- Upright wall inside a drone's hull. It carries one side of the battery deck and stiffens the belly beside a retracting leg.
- Coordinates: y fore and aft from the hull's middle, z up from the waist.
- Deck underside: z -30. Two brackets for it are screwed on with M3 at y ±61 and ±75, z -40.
- Belly, inside: about z -93 at the middle and -64 at y ±98; surface data supplied.
- A leg housing lies against one face, with two 5 mm pegs at y ±17, z -44, standing 2.15 mm out.
- A metal tongue, 24 wide and 3 thick, passes at y 0 with its underside at z -36.
- Cables for arm, servo, receiver and antenna must pass on both sides of the housing.
- At landing the batteries press down with 140 N on each wall.
- 80 a year.

This is a flat plate with holes, so it is routed and drilled from sheet. Phenolic laminate is light and stiff, bonds well and insulates, which suits a wall full of cables. It is 2 mm thick, so the pegs reach just through it.

The wall is 196 mm long and about 63 mm high in the middle. Its foot follows the belly in four arcs with a gap for glue. The edge is cut square and the belly slopes, so the gap is thin only at the face by the housing; at the other face it opens to about 0.8 mm in the middle and 1.6 mm at the ends. A paste glue that fills such gaps takes the 140 N into the skin along the whole length.

A notch 29 mm wide and 6.3 mm deep in the top edge lets the tongue through. Two slots of 30 × 24 mm, at y ±42, pass the cables. The peg holes are 5.3 mm, loose enough for printed pegs, and the bracket holes 3.4 mm. There is also a 32 mm hole in the middle.

The part in CadQuery (millimetres):

```python
"""Bulkhead. Stands on the belly beside a retract well. X runs fore and aft, Y up."""

import math
from functools import cache
import cadquery as cq

BOND = 0.15  # glue line
M3_CLEAR = 3.4
PEG = 5
PEG_PLAY = 0.3
WAIST = 439
HULL_HOLLOW_R, HULL_FLARE, HULL_FULLNESS = 160, 5.13, 2.5
HULL_TOP = ((-60, 54), (0, 57), (60, 54), (100, 48.5), (130, 42), (160, 34), (190, 27.5), (215, 24))
HULL_BELLY = ((-40, 103.5), (0, 104), (40, 103.5), (65, 101.5), (90, 95), (120, 79), (145, 58), (165, 42), (190, 27.5), (215, 22))
BELLY_DRAFT = 0.05  # the share of its curve that the belly loses at the waist, so that it leaves the plug
SWELL_X, SWELL_LONG, SWELL_WIDE, SWELL_DEEP = 140, 52, 55, 13
SHELL_WALL = 1.6
LINING = -SHELL_WALL - BOND  # where bonded fittings meet the inside of the skin
DECK_Z = -30
BULKHEAD_T, BULKHEAD_L, BULKHEAD_PORT, BULKHEAD_PEG = 2, 196, (42, -53), (17, -44)
LEDGE_Y = 68
LEDGE_SCREW = (7, 10)
PIVOT_X = 127
PIVOT_Z = 345.5
BRACKET_IN = -33
BRACKET_TOP = 54.5
WELL_WALL = 2
WELL_CEILING = 3
WELL_PLAY = 0.5
BACKING_W = 24


@cache
def curve(rows):
    """A smooth function through rows of (x, value)."""
    spline = cq.Edge.makeSpline([cq.Vector(x, v, 0) for x, v in rows], parameters=[x for x, _ in rows])
    return lambda x: spline.positionAt(x, mode="parameter").y


def hull_width(x, y):
    """0 on the ridge of an arm stub, 1 on the star-shaped waist line."""
    return (math.hypot(x, y) / HULL_HOLLOW_R) ** HULL_FLARE * abs(math.sin(3 * math.atan2(y, x)))


def hull_ridge(x, y, side):
    """The height (side 1) or depth (side -1) of the hull's ridge at this radius; the belly swells over the retracts."""
    if side > 0:
        return curve(HULL_TOP)(math.hypot(x, y))
    swell = max(1 - ((abs(x) - SWELL_X) / SWELL_LONG) ** 2 - (y / SWELL_WIDE) ** 2, 0)
    return curve(HULL_BELLY)(math.hypot(x, y)) + SWELL_DEEP * swell ** 2


def hull_profile(side):
    """Where the hull's curve starts at the waist, and its height from there to the ridge."""
    start = BELLY_DRAFT if side < 0 else 0
    return start, (1 + start ** HULL_FULLNESS) ** (1 / HULL_FULLNESS) - start


def hull_point(x, y, side=1):
    start, full = hull_profile(side)
    share = (max(1 - hull_width(x, y) ** HULL_FULLNESS, 0) + start ** HULL_FULLNESS) ** (1 / HULL_FULLNESS) - start
    return (x, y, side * hull_ridge(x, y, side) * share / full)


def hull_normal(x, y, z, side=1):
    start, full = hull_profile(side)

    def level(x, y, z):
        return hull_width(x, y) ** HULL_FULLNESS + (start + full * abs(z) / hull_ridge(x, y, side)) ** HULL_FULLNESS

    d = 0.01
    return cq.Vector(level(x + d, y, z) - level(x - d, y, z), level(x, y + d, z) - level(x, y - d, z), level(x, y, z + d) - level(x, y, z - d)).normalized()


def hull_level(x, y, side, out):
    """The height over (x, y) of the skin grown by out."""
    point = hull_point(x, y, side)
    return point[2] + out / hull_normal(*point, side).z


LEDGE_SCREWS = [(sy * LEDGE_Y + s * LEDGE_SCREW[0], DECK_Z - LEDGE_SCREW[1]) for sy in (-1, 1) for s in (-1, 1)]
BULKHEAD_PEGS = [(s * BULKHEAD_PEG[0], BULKHEAD_PEG[1]) for s in (-1, 1)]
PIVOT_DROP = PIVOT_Z - WAIST
WELL_TOP = PIVOT_DROP + BRACKET_TOP + WELL_CEILING
BULKHEAD_X = PIVOT_X + BRACKET_IN - WELL_PLAY - WELL_WALL - BOND - BULKHEAD_T


def foot(y):
    return (y, hull_level(BULKHEAD_X + BULKHEAD_T, y, -1, LINING - 0.05))


half = BULKHEAD_L / 2
outline = cq.Workplane("XY").moveTo(-half, DECK_Z).lineTo(*foot(-half))
for k in range(-4, 4, 2):
    outline = outline.threePointArc(foot(half * (k + 1) / 4), foot(half * (k + 2) / 4))

# for the backing plate's tongue
notch = (
    cq.Workplane("XY")
    .box(BACKING_W + 5, 2 * (DECK_Z - WELL_TOP) + 0.6, BULKHEAD_T, centered=(True, True, False))
    .edges("|Z")
    .fillet(2.1)
    .translate((0, DECK_Z, 0))
)

bulkhead = (
    outline.lineTo(half, DECK_Z)
    .close()
    .extrude(BULKHEAD_T)
    .pushPoints([BULKHEAD_PORT, (-BULKHEAD_PORT[0], BULKHEAD_PORT[1])])
    .slot2D(30, 24)
    .cutBlind(BULKHEAD_T)
    .cut(notch)
    .pushPoints(BULKHEAD_PEGS)
    .circle((PEG + PEG_PLAY) / 2)
    .cutBlind(BULKHEAD_T)
    .pushPoints(LEDGE_SCREWS)
    .circle(M3_CLEAR / 2)
    .cutBlind(BULKHEAD_T)
    .pushPoints([(0, -62)])
    .circle(16)
    .cutBlind(BULKHEAD_T)
)

result = bulkhead
```
